This part joins an elbow orthosis to the forearm: it carries a cuff and guides a telescopic bar.

Datum: x from the elbow axis along the bar, y up from the bar's middle line, which runs 13 mm below that axis, z outward from the bar's middle plane.

- Bar: 20 x 3 mm, 30 mm of travel; its lower edge is notched for a fixed 3 x 10 mm pin at x = 129, y = -9.
- Metal bracket: plate up to x = 89, y = 12, z = 1.5. Its arm rises to z = 4.5: a root 20 mm wide from x = 77.5 to 89, then a run 13 mm wide over the bar to x = 127.5. M4 threads at x = 82, y = ±6, with flanged sleeves 6 mm across and 4 mm high, flange 8.5 x 0.8 mm. Peg 10.95 mm across at x = 121, up to z = 6.4.
- Peg load: 165 N at peak.
- Lock button at x = 141: head 15 mm across and 2 mm thick, its top at z = 12.5, stroke 4 mm, stem 4 mm, collar 6.6 mm, spring 6.5 mm.
- Cuff pad: 53 mm outer radius, centre z = -58, x = 88 to 144. Strap 35 mm wide at x = 111.5.
- End by x = 175. Five a year.

Channel, curved wings and stepped bores meet in one body. Moulding it would need slides and a costly tool for five a year, so it is printed from PA12 powder.

The body is 30 mm wide and runs from x = 75 to 167. Its channel gives the bar 0.5 mm of play in width and in height. Curved wings, 2 mm thick and up to 56 mm across, follow the pad's radius. The pair at x = 91 to 132 spreads the cuff's force; the pair at x = 140 to 163 has only its first 4 mm over the pad and adds little. Between two 10 mm high blocks a saddle drops to 6.5 mm and keeps the strap in place.

Screws alone would work loose in nylon under the elbow's moment. The peg takes it instead, in an 11 mm hole: 165 N on about 11 x 1.6 mm is 9 MPa. The screws clamp through the sleeves, metal to metal. The arm's pocket is open toward the limb, so the slider drops onto the bracket from outside.

A raised ring round the button guards against a chance push. Holes for sleeves, peg and pin are sized in one jig after printing, to 6, 11 and 2.95 mm. Printed at those sizes they would leave the reamer no stock, so they are drawn 0.4 mm smaller across: 5.6, 10.6 and 2.55 mm. The pin's hole is blind, and runs 1 mm past the pin's end to give the reamer's tip room; 1 mm of nylon is left over it. The 8.9 mm steps for the sleeves' flanges are drawn at finished size: they are not reamed, and the flanges need their play.

The part in CadQuery (millimetres):

```python
"""Forearm slider."""

import cadquery as cq


class Slider:
    def __init__(self, start, end, wing, small_wing, nose, screws, seat):
        self.start, self.end = start, end
        self.wing, self.small_wing = wing, small_wing
        self.nose = nose  # half the width of its tip
        self.screws = screws
        self.seat = seat  # where the seat for the metal bracket's plate ends


class Cuff:
    def __init__(self, radius, end, strap, wing):
        self.radius, self.end, self.strap, self.wing = radius, end, strap, wing


LINK_DROP = 13  # the forearm bar runs below the elbow axis
DOWEL_L = 10
DOWEL_IN_NYLON = 2.95
REAM_STOCK, REAM_LEAD = 0.4, 1  # holes for sleeves, peg and pin are printed smaller across and reamed to size; the pin's is blind, and leaves room for the reamer's tip
SLEEVE_D = 6
SLEEVE_L = 4
SLEEVE_FLANGE_D = 8.5
SLEEVE_FLANGE_T = 0.8
FOOT_W = 22
CASE_BACK = 10
BAR_T = 3
NECK_W = FOOT_W
ARM_FROM, ARM_ROOT_W, ARM_W, ARM_TOP, ARM_PLAY = 77.5, 20, 13, 4.5, 0.2
PEG_AT = 121
PEG_D = 11
FOREARM_SLIDER = Slider(75, 167, (91, 132), (140, 163), 9, 82, 90)
SLIDER_W, SLIDER_SADDLE, SLIDER_CORNER = 30, 6.5, 3
SLIDER_SCREW_PITCH = 12
BAR_W = 20
BAR_PLAY = 0.5
BAR_STOP, BAR_STOP_UNDER = (129, -9), -5.5
BUTTON_AT, BUTTON_D, BUTTON_T, BUTTON_TOP, BUTTON_STROKE = 141, 15, 2, 12.5, 4
STEM_D = 4
COLLAR_D = 6.6
SPRING_D = 6.5
SPRING_SEAT = 3.2
CHANNEL_ROOF = (BAR_T + BAR_PLAY) / 2
FOREARM_CUFF = Cuff(53, 144, 111.5, 28)
PAD_FACE = -5
SHELL_T = 2
STRAP_W = 35
LINK_SCREWS = [(FOREARM_SLIDER.screws, side * SLIDER_SCREW_PITCH / 2 - LINK_DROP) for side in (-1, 1)]


def rounded_outline(corners):
    """A flat outline from (x, y, corner radius)."""
    outline = cq.Wire.makePolygon([cq.Vector(x, y, 0) for x, y, _ in corners], close=True)
    for x, y, radius in corners:
        if radius:
            corner = min(outline.Vertices(), key=lambda v: (v.Center() - cq.Vector(x, y, 0)).Length)
            outline = outline.fillet2D(radius, [corner])
    return cq.Workplane("XY").add(outline).toPending()


def cylinder(x, y, z, diameter, height):
    """An upright cylinder that stands on z, or hangs from it if the height is negative."""
    return cq.Workplane("XY", origin=(x, y, z)).circle(diameter / 2).extrude(height)


def sleeve_seat():
    """The stepped hole for a sleeve that stands on z = 0."""
    flange = cylinder(0, 0, SLEEVE_L - SLEEVE_FLANGE_T, SLEEVE_FLANGE_D + 0.4, SLEEVE_L)
    return cylinder(0, 0, 0, SLEEVE_D - REAM_STOCK, SLEEVE_L).union(flange)


def arm_corners(play=0):
    """The link bracket's arm, about the bar's middle line: its root under the screws, and the run to the peg."""
    start, step, end = ARM_FROM - play, FOREARM_SLIDER.seat - 1 + play, PEG_AT + ARM_W / 2 + play
    side = [(start, ARM_ROOT_W / 2 + play, 3), (step, ARM_ROOT_W / 2 + play, 0), (step, ARM_W / 2 + play, 3.2 - play), (end, ARM_W / 2 + play, 6)]
    return side + [(x, -y, radius) for x, y, radius in side[::-1]]


def limb(cuff, skin=0):
    """The limb as a cylinder along x, thicker by the skin."""
    return cq.Workplane("YZ", origin=(0, 0, PAD_FACE - cuff.radius)).circle(cuff.radius + skin).extrude(2 * cuff.end)


def on_pad(cuff, corners):
    """A curved plate of that plan, still filled down to the limb."""
    return rounded_outline(corners).extrude(-cuff.radius / 2).intersect(limb(cuff, SHELL_T))


def wing(cuff, start, end, half_width):
    return on_pad(cuff, [(start, -SLIDER_W / 4, 0), (start + 4, -half_width, 4), (end - 4, -half_width, 4), (end, -SLIDER_W / 4, 0),
                         (end, SLIDER_W / 4, 0), (end - 4, half_width, 4), (start + 4, half_width, 4), (start, SLIDER_W / 4, 0)])


def slider_body(slider, cuff):
    """A channel for the bar, with a block at each end, a saddle for the strap between them, and the cuff's wings."""
    half, under = SLIDER_W / 2, PAD_FACE - 4
    saddle_from, saddle_l = cuff.strap - STRAP_W / 2 - 0.5, STRAP_W + 1
    plan = rounded_outline([(slider.start, -slider.nose, 2), (slider.start + 5, -half, 4), (slider.end, -half, 9), (slider.end, half, 9), (slider.start + 5, half, 4), (slider.start, slider.nose, 2)])
    body = plan.extrude(CASE_BACK - under).translate((0, 0, under)).faces(">Z").edges().fillet(1.8)

    saddle_plane = cq.Workplane("YZ", origin=(saddle_from, 0, 0))
    saddle = saddle_plane.rect(SLIDER_W, 2 * SLIDER_SADDLE).extrude(saddle_l).edges("|X").fillet(SLIDER_CORNER)
    above_saddle = (
        cq.Workplane("YZ", origin=(saddle_from, 0, CASE_BACK))
        .rect(2 * SLIDER_W, 2 * CASE_BACK)
        .extrude(saddle_l)
        .cut(saddle)
    )
    body = body.cut(above_saddle)

    for ends in (slider.wing, slider.small_wing):
        body = body.union(wing(cuff, *ends, cuff.wing))

    # open seat for the metal bracket's plate
    plate_seat = cq.Workplane("XY", origin=(0, 0, BAR_T / 2 - SLIDER_W)).box(
        slider.seat, 2 * SLIDER_W, SLIDER_W, centered=(False, True, False)
    )
    channel = cq.Workplane("XY", origin=(slider.seat, 0, -CHANNEL_ROOF)).box(
        slider.end, BAR_W + BAR_PLAY, 2 * CHANNEL_ROOF, centered=(False, True, False)
    )
    # edge notches
    notches = (
        cq.Workplane("XY", origin=(0, 0, CASE_BACK))
        .pushPoints([(slider.end - 12, side * half) for side in (-1, 1)])
        .box(5, 5, 6)
    )
    return body.cut(plate_seat).cut(channel).cut(notches)


body, half, seat = slider_body(FOREARM_SLIDER, FOREARM_CUFF), SLIDER_W / 2, FOREARM_SLIDER.seat
start, cheek = FOREARM_SLIDER.start + 7, NECK_W / 2 + 1.5
flare = on_pad(FOREARM_CUFF, [(start, cheek, 0), (seat + 6, cheek, 0), (seat + 6, half + 8, 0), (seat - 2, half + 2, 10), (start, half + 0.5, 0)])
pocket, sleeve = rounded_outline(arm_corners(ARM_PLAY)).extrude(-2 * CASE_BACK), sleeve_seat()

slider = body.union(flare)  # the upper wing flares out of the nose
slider = slider.union(
    cq.Workplane("XY", origin=(start, cheek, BAR_T / 2 - CASE_BACK)).box(seat - start, half - cheek, CASE_BACK, centered=False)
)
slider = slider.cut(limb(FOREARM_CUFF))
slider = slider.cut(cylinder(*BAR_STOP, BAR_STOP_UNDER + DOWEL_L + REAM_LEAD, DOWEL_IN_NYLON - REAM_STOCK, -2 * DOWEL_L))

# for the link bracket's arm and its peg
slider = slider.cut(pocket.translate((0, 0, ARM_TOP)))
slider = slider.cut(cylinder(PEG_AT, 0, ARM_TOP, PEG_D - REAM_STOCK, CASE_BACK))
for x, y in LINK_SCREWS:
    slider = slider.cut(sleeve.translate((x, y + LINK_DROP, ARM_TOP)))

# guard ring round the button
ring = cq.Solid.makeCone(BUTTON_D / 2 + 2.5, BUTTON_D / 2 + 1.5, 1.5, pnt=cq.Vector(BUTTON_AT, 0, CASE_BACK))
slider = (
    slider.union(cq.Workplane(obj=ring))
    .cut(cylinder(BUTTON_AT, 0, BUTTON_TOP - BUTTON_T - BUTTON_STROKE, BUTTON_D + 0.5, CASE_BACK))
    .cut(cylinder(BUTTON_AT, 0, SPRING_SEAT, SPRING_D + 1, CASE_BACK))
    .cut(cylinder(BUTTON_AT, 0, SPRING_SEAT, STEM_D + 0.4, -SPRING_SEAT))
    .cut(cylinder(BUTTON_AT, 0, 0, COLLAR_D + 0.5, -CASE_BACK))
)

# pocket, open toward the limb
end_pocket = (
    cq.Workplane("XY", origin=(FOREARM_SLIDER.end - 10, 0, CASE_BACK - 2))
    .rect(11, BAR_W - 4)
    .extrude(-2 * CASE_BACK)
    .edges("|Z")
    .fillet(2)
)
result = slider.cut(end_pocket)
```
